- Holds the outer ring of a ball screw's thrust bearing in its housing.
- Datum: the bearing's upper face, z = 0, positive upward.
- Bearing: outside diameter 52 mm; its inner ring of 33 mm and its seals must not be touched.
- Housing: M55 × 1.5 thread from z = 3 to 13 mm. A radial M5 set screw reaches in at z = 5.5 mm. A rubber buffer lies above z = 10 mm outside the thread.
- The screw's collar, 30 mm in diameter, turns inside up to z = 8 mm at 2,000 rpm.
- When the leg pulls, all its force comes up through the bearing: 28.8 kN at most.
- Fitted from above with a hand tool. Greasy, indoors.
- 120 a year.

This ring carries the leg's whole pull, so it is steel, C45, and fills the M55 × 1.5 thread over 12 mm of height. About 8 mm of thread engage. Even with half of that as shear area, 28,800 / (π × 54 × 4) = 42 MPa.

The lower face is bored to 43 mm for the first 3 mm. It presses on the outer ring alone and stays clear of the seals. Above that the bore narrows to 34 mm, which clears the turning collar by 2 mm and leaves a wall thick enough for two 4 mm spanner holes on a 45 mm circle.

It is turned from tube. Thread and clamping face are cut in one chucking, because a crooked face would tilt the bearing. The set screw bears on the thread, so the ring needs no slot.

CAD program (CadQuery, mm):

```python
"""Retainer. A threaded ring that clamps the outer ring of the thrust bearing; turned with a pin spanner."""

import cadquery as cq

THRUST_SHOULDER = 43
RETAINER_THREAD = 55
RETAINER_H = 12
RETAINER_HOLES = 45
SCREW_COLLAR_D = 30
SPANNER_D = 4  # holes for a pin spanner
SPANNER_DEPTH = 5


def drilled(d, depth):
    """A blind hole down from z = 0, with the point of a 118 degree drill."""
    return (
        cq.Workplane("XZ")
        .polyline([(0, 0), (d / 2, 0), (d / 2, -depth), (0, -depth - 0.3 * d)])
        .close()
        .revolve()
    )


ring = (
    cq.Workplane("XY")
    .circle(RETAINER_THREAD / 2)
    .extrude(RETAINER_H)
    .edges("%CIRCLE")
    .chamfer(1)
    .faces(">Z")
    .workplane()
    .hole(SCREW_COLLAR_D + 4)
    .faces("<Z")
    .workplane()
    .hole(THRUST_SHOULDER, 3)
    .faces(">Z")
    .edges(cq.selectors.RadiusNthSelector(0))
    .chamfer(0.4)
    .faces("<Z")
    .edges(cq.selectors.RadiusNthSelector(0))
    .chamfer(0.4)
)

spanner_hole = drilled(SPANNER_D, SPANNER_DEPTH)
for x in (RETAINER_HOLES / 2, -RETAINER_HOLES / 2):
    ring = ring.cut(spanner_hole.translate((x, 0, RETAINER_H)))

result = ring
```
